In a small greased gearbox, a compound gear takes the drive from a 15-tooth nylon pinion and passes it to a 36-tooth acetal gear (profile shift −0.3), halving the speed on the way in and quartering it on the way out. Both mates turn on one axis, 11.25 mm from this gear's own 1.5 mm steel pin; all teeth are module 0.5, 20 degrees.

Measured inward from the case wall, the 36-tooth gear lies from 0.4 to 2.5 mm and the nylon pinion from 2.65 to 6.8. A neighbour's 4 mm hub ends at 4.65 and turns on the same pin, so this gear runs between that hub and the wall. It carries 20 mN m at stall and turns at 800 rpm. We need 10,000 a year.

The ratios set the teeth: 30 against the 15, and 9 against the 36. I mould both in one piece of acetal, which runs well on the nylon pinion and on steel. The 9 teeth then meet acetal, but that is the slow mesh and it is greased.

The small teeth carry most: 20 / 2.25 = 8.9 N. Over the mate's 2.1 mm face, with a form factor of about 0.3, that is 28 MPa. A shift of +0.3 thickens their roots and lessens the undercut of so small a pinion, and leaves almost 1 mm of wall round the bore.

The piece is 4.35 mm long in a space of 4.65, so it has 0.15 mm of play at each end. The large teeth are 1.5 mm wide and stay 0.5 mm clear of the 36-tooth gear. A shallow recess thins the web to 1 mm. The bore is 1.6 mm, with a lead-in for the pin, and the gate lies outside the ring that rubs on the hub.

CAD program (CadQuery, mm):

```python
"""Second gear. z = 0 is its face toward the neighbour's hub, 4.5 mm in from the case wall, and z runs toward that wall.
SECOND_Z and ROOM_HALF are measured from the middle of the case: to this face and to the wall."""

import math
import cadquery as cq

GEAR_PLAY = 0.1
CASE_HALF = 9.2
CASE_WALL = 1.2
ROOM_HALF = CASE_HALF - CASE_WALL
MODULE, PRESSURE, BACKLASH = 0.5, 20, 0.09
LARGE_TEETH = 30
LAST_TEETH = 9
LAST_SHIFT = 0.3
GEAR_PIN_D = 1.5
END_PLAY = 0.15
SECOND_Z, SECOND_FACE = 3.5, 1.5
WEB_R = 5.7


def polar(radius, angle):
    return radius * math.cos(angle), radius * math.sin(angle)


def tooth_angle(teeth, shift, radius):
    """Half the angle that an involute tooth spans at this radius."""
    involute = lambda a: math.tan(a) - a
    pitch, pressure = MODULE * teeth / 2, math.radians(PRESSURE)
    thick = MODULE * (math.pi / 2 + 2 * shift * math.tan(pressure)) - BACKLASH / 2
    return thick / (2 * pitch) + involute(pressure) - involute(math.acos(min(pitch * math.cos(pressure) / radius, 1)))


def spur(teeth, shift=0.0, turn=0.0):
    """Spur gear with a tooth on +x, or `turn` pitches on from there."""
    pitch = MODULE * teeth / 2
    root, tip = pitch - MODULE * (1.25 - shift), pitch + MODULE * (1 + shift)
    start = max(pitch * math.cos(math.radians(PRESSURE)), root - 0.1)
    flank = [(r, tooth_angle(teeth, shift, r)) for r in (start, (start + tip) / 2, tip)]
    foot = flank[0][1]
    step = 2 * math.pi / teeth

    gear = cq.Workplane("XY").moveTo(*polar(root, turn * step - foot))
    for i in range(teeth):
        middle = (i + turn) * step
        rising = [polar(r, middle - a) for r, a in flank]
        falling = [polar(r, middle + a) for r, a in reversed(flank)]
        gear = (
            gear.lineTo(*rising[0])
            .threePointArc(rising[1], rising[2])
            .lineTo(*falling[0])
            .threePointArc(falling[1], falling[2])
            .lineTo(*polar(root, middle + foot))
            .threePointArc(polar(root, middle + step / 2), polar(root, middle + step - foot))
        )
    return gear.close()


length = ROOM_HALF - END_PLAY - SECOND_Z
bore = GEAR_PIN_D + GEAR_PLAY

result = (
    spur(LARGE_TEETH, turn=0.5)
    .extrude(SECOND_FACE)
    # web
    .faces(">Z")
    .workplane(origin=(0, 0, SECOND_FACE))
    .circle(WEB_R)
    .cutBlind(-SECOND_FACE / 3)
    .union(spur(LAST_TEETH, LAST_SHIFT).extrude(length))
    # a running bore with a lead-in at its lower end
    .faces("<Z")
    .workplane(origin=(0, 0, 0))
    .cskHole(bore, bore + 2 * 0.3, 90)
)
```
